On each wheel of a 95 kg robot, two wishbones swing from a part screwed to the thin steel side of the chassis; 240 such parts are needed a year. The datum is the axle's line on the chassis side. The wishbones' pivots lie 12 mm out from the side, 36 below and 42 above the axle, and are M6 shoulder screws put in from both ends. The wishbones straddle the part, with 84.2 mm between their bushes' flanges. A motor 60 mm across passes through the middle and moves with the wheel from 6.3 below to 12.5 above the datum. The chassis has M6 nuts at 32 to either side, 48 below and 54 above. When the robot skids round, the lower wishbone pushes or pulls with about 620 N and the upper with 380 N. Splashing water reaches it.

The wishbones' forces oppose each other 78 mm apart, so they tip the frame as well as push or pull it. A closed frame carries both to four spread screws, with about 500 N on the lower pair and 260 N the other way on the upper, and spares the thin chassis side the bending between them. It is milled from 6061-T6, which is light, holds threads and needs no tool at 240 a year.

It is 84 mm wide to fit between the bushes' flanges and 118 high. At 24 mm thick it has the pivots at mid-depth. The window is a slot 66 mm wide and 86 high, which leaves the motor 3 mm at each side and over 3 mm at both ends of its travel.

Beside the motor 9 mm of wall remains, and 16 mm above and below. The pivots lie level with the slot's rounded ends, where the metal is 26 mm deep. That is enough for M6 threads 13 mm deep with their pilot holes. The chassis screws pass 12 mm beyond them, so the holes do not meet.

The part in CadQuery (millimetres):

```python
"""Pivot frame. The origin is the axle's line on the chassis side (TUB_X); the part is drawn with y up and z outward, where the sizes' names have Z up and X outward."""

import cadquery as cq

SIDES = (1, -1)
PITCH = {3: 0.5, 4: 0.7, 5: 0.8, 6: 1, 8: 1.25}
CLEAR = {3: 3.4, 4: 4.5, 5: 5.5, 6: 6.6, 8: 9}
TUB_X = 92
PIVOT_X = 104
PIVOT_Z = (-36, 42)
LINK_HALF = 42
PIVOT_THREAD = 11
FRAME_T, FRAME_Z, FRAME_SCREWS = 24, (-56, 62), [(y, z) for y in (-32, 32) for z in (-48, 54)]
WINDOW_R, WINDOW_Z = 33, (-7, 13)


def drilled(side, d, depth):
    """The pivots' holes, inward from one side of the frame."""
    return (
        cq.Workplane("YZ", origin=(side * LINK_HALF, 0, PIVOT_X - TUB_X))
        .pushPoints([(y, 0) for y in PIVOT_Z])
        .circle(d / 2)
        .extrude(-side * depth)
    )


def tapped(side, d, depth):
    """The pivots' blind threads in one side of the frame, drilled four pitches deeper."""
    return drilled(side, d, depth).union(drilled(side, d - PITCH[d], depth + 4 * PITCH[d]))


def window(radius):
    """The way of the motor through the frame as the wheel rises and falls, about the axle."""
    return (
        cq.Workplane("XY")
        .center(0, sum(WINDOW_Z) / 2)
        .slot2D(WINDOW_Z[1] - WINDOW_Z[0] + 2 * radius, 2 * radius, 90)
        .extrude(FRAME_T)
    )


frame = (
    cq.Workplane("XY", origin=(0, sum(FRAME_Z) / 2, 0))
    .box(2 * LINK_HALF, FRAME_Z[1] - FRAME_Z[0], FRAME_T, centered=(True, True, False))
    .edges("|Z")
    .fillet(6)
    .cut(window(WINDOW_R))
    .cut(cq.Workplane("XY").pushPoints(FRAME_SCREWS).circle(CLEAR[6] / 2).extrude(FRAME_T))
)
for s in SIDES:
    frame = frame.cut(tapped(s, 6, PIVOT_THREAD + 2))

result = frame
```
